On a stalk at the rear of a drone's hatch cover sits a small module with a compass and a satellite antenna. The cap closes the housing over it.

- The stalk's head ends in a flat joint face, z = 0. Its outline about the centreline, as y and half width in mm: −40, 4; −34, 15; −18, 24; 6, 27; 30, 28; 46, 27. The cap continues this outline.
- The module is 26 × 30, centred on x = 0, y = 0, and stands 1 above the joint face.
- Satellite signals arrive from above and must pass through; nothing magnetic may be near the compass.
- Rain, sun and the air stream in flight; no other load.
- Keep it light, as it stands on a slender stalk.
- One per aircraft, 150 a year.

Metal is ruled out over an antenna, and a carbon-filled plastic would also shade it. Plain black PA12 lets the signals through and does not disturb the compass. Laser sintering makes the smooth, changing sections without a mould.

The cap is a low shell, 86 mm long and 56 mm wide, that rises only 7 mm above the joint and thins toward both ends to keep drag small. Its flat rim, at least 5 mm wide, meets the stalk's head all round and takes the glue.

The cap is hollowed from below to a 2 mm wall, and weighs about 10.5 g. Solid outside a pocket for the module, it would be up to 7 mm thick and weigh about 17 g, which is not light. The hollow takes in that pocket. It clears the module by over 5 mm to each side, by 4 mm above its middle and by about 3 mm above its corners, so the cap never presses on it.

CAD program (CadQuery, mm):

```python
"""Antenna cap."""

import math
import cadquery as cq

HEAD = [(-40, 4, 1.5, 2), (-34, 15, 4.5, 8), (-18, 24, 7, 13), (6, 27, 7, 13), (30, 28, 4.5, 7), (46, 27, 1.5, 1.5)]  # y, half width, above, below
GLUE_RIM, WALL = 6, 2  # the hollow lies so far inside the outline, measured across, and so far under the top


def polar(radius, angle):
    return cq.Vector(radius * math.cos(math.radians(angle)), radius * math.sin(math.radians(angle)), 0)


def between(rows, at):
    """The row at a place, on curves through the given rows that never overshoot them."""
    k = min(max(sum(r[0] <= at for r in rows) - 1, 0), len(rows) - 2)
    rate = lambda i: [(v - u) / (rows[i + 1][0] - rows[i][0]) for u, v in zip(rows[i], rows[i + 1])]
    slope = lambda i: [2 * p * q / (p + q) if p * q > 0 else 0 for p, q in zip(rate(max(i - 1, 0)), rate(min(i, len(rows) - 2)))]
    h = rows[k + 1][0] - rows[k][0]
    t = (at - rows[k][0]) / h
    return [
        (1 + 2 * t) * (1 - t) ** 2 * a + t * (1 - t) ** 2 * h * p + t * t * (3 - 2 * t) * b + t * t * (t - 1) * h * q
        for a, b, p, q in zip(rows[k], rows[k + 1], slope(k), slope(k + 1))
    ]


def steps(start, end, count):
    return [start + (end - start) * k / count for k in range(count + 1)]


def oval(front, top, rear, bottom, fullness, count=6):
    """Points round a section from its lowest one, through four extremes. Fullness 2 makes a quarter an ellipse, 6 nearly square."""
    points = []
    for k, (side, pole, n) in enumerate(zip((front, front, rear, rear), (bottom, top, top, bottom), fullness)):
        arc = []
        for way in (polar(1, angle) for angle in steps(0, 90, count)):
            way = way * (abs(way.x) ** n + abs(way.y) ** n) ** (-1 / n)
            arc.append((pole[0] + (side[0] - pole[0]) * way.x, side[1] + (pole[1] - side[1]) * way.y))
        points += (arc if k % 2 else arc[::-1])[:-1]
    return points


def skin(ring, stations):
    """A smooth solid through the sections ring(station)."""
    rings = [ring(station) for station in stations]
    return cq.Solid.makeLoft(
        [
            cq.Wire.assembleEdges([cq.Edge.makeSpline(points, periodic=True, parameters=list(range(len(points) + 1)))])
            for points in rings
        ]
    )


def head_ring(y, rim=0, wall=0):
    """With a rim and a wall: the hollow's section."""
    _, half, above, below = between(HEAD, y)
    half -= rim
    return [cq.Vector(x, y, z) for x, z in oval((-half, 0), (0, above - wall), (half, 0), (0, wall - below), (2.2, 2.6, 2.6, 2.2))]


def antenna_head():
    return cq.Workplane(obj=skin(head_ring, [-40, -38, -34, -27, -18, -6, 6, 18, 30, 39, 46]))


# The hollow takes in the module's pocket. It stops short of the nose, where the outline runs aslant, so that the rim stays 5 wide
hollow = skin(lambda y: head_ring(y, GLUE_RIM, WALL), [-26, -18, -6, 6, 18, 30, 40])

result = (
    antenna_head()
    .intersect(cq.Workplane("XY").box(100, 120, 20, centered=(True, True, False)))
    .cut(cq.Workplane(obj=hollow))
)
```
